Inside a slip clutch, one sprung pin links a hub to the sleeve below it. I need that pin.

Measure from the hub's lower face. The pin slides in a 5.0 mm bore, 23.5 mm deep. Its tip must stand 3.5 mm out of the face, dropping into a 5.2 mm hole in the sleeve, and must be able to retreat until it is flush. A coil spring, 4.5 mm outside and 9.0 mm long when the pin is out, pushes from the bore's end.

The pin must not follow the sleeve when the two move apart. The only thing available to hold it is a 3 mm cross pin that already passes through the hub, 10 mm above the face, square to the bore, with its axis 3.2 mm from the bore's axis.

At worst 8 N·m acts on the pin at a radius of 9 mm, or 890 N sideways, with the two faces up to 2.2 mm apart. It clicks over a steel ramp in use; on the driving side the ramp takes away the top 1.4 mm of the hole's wall. 8,000 a year.

The cross pin cuts into the bore, and that can hold the clutch pin if the pin has a waist. The waist is 3.2 mm thick, which clears the cross pin by 0.1 mm, and runs from 8.4 to 14.8 mm above the tip. Its upper shoulder lands on the cross pin with the tip 3.5 mm out; its lower one allows 3.8 mm back, 0.3 mm more than flush needs. A waist that starts at 8.7 mm allows the same 3.5 mm back, with nothing to spare: once the pin leans through its 0.075 mm of play toward the cross pin, the tip stays 0.04 mm proud, and any error in the cross hole's height can add to that. The 0.3 mm covers the lean and leaves 0.26 mm for that error.

The body is 4.85 mm thick, an easy slide in 5.0 mm. A length of 18 mm leaves the spring 23.5 + 3.5 − 18 = 9 mm.

With the faces 2.2 mm apart the tip still reaches 1.3 mm into the hole. That holds backwards, but forwards the wall starts 1.4 mm down, below the ramp, and the pin lets go. Just before that, 890 N acts at the very tip, up to 3.5 mm from the hub, and bends the pin to about 280 MPa. The bore steadies the pin at its mouth and at the pin's upper end, so the waist is bent as well, to about 640 MPa.

It is turned from 42CrMo4 and hardened to 50 HRC for the waist and the ramp. A 0.3 mm chamfer at the tip helps it climb.

The part in FreeCAD (millimetres):

```python
"""Clutch pin. The cross pin passes its waist, so that it cannot follow the sleeve down.

Z runs up from the tip, which stands 3.5 mm below the hub's lower face when the pin is out.
"""

from math import sqrt
import FreeCAD as App
import Part
from FreeCAD import Vector

CROSS_Z = 10
CROSS_PIN = 3
DOG_D = 4.85
DOG_OUT = 3.5
DOG_L = 18
DOG_EDGE = 0.3
DOG_SPARE = 0.3  # travel beyond flush, for the pin's lean and the cross hole's height
WAIST_D = 3.2
DOG_OFFSET = (WAIST_D + CROSS_PIN) / 2 + 0.1
WAIST_HALF = sqrt((CROSS_PIN / 2) ** 2 - (DOG_OFFSET - DOG_D / 2) ** 2)
WAIST_TOP, WAIST_L = DOG_OUT + CROSS_Z + WAIST_HALF, 2 * WAIST_HALF + DOG_OUT + DOG_SPARE

r, low = DOG_D / 2, WAIST_TOP - WAIST_L

profile = Part.makePolygon([
    Vector(x, 0, z)
    for x, z in [
        (0, 0),
        (r - DOG_EDGE, 0),
        (r, DOG_EDGE),
        (r, low),
        (WAIST_D / 2, low),
        (WAIST_D / 2, WAIST_TOP),
        (r, WAIST_TOP),
        (r, DOG_L),
        (0, DOG_L),
        (0, 0),
    ]
])
result = Part.Face(profile).revolve(Vector(0, 0, 0), Vector(0, 0, 1), 360)
Part.show(result)
```
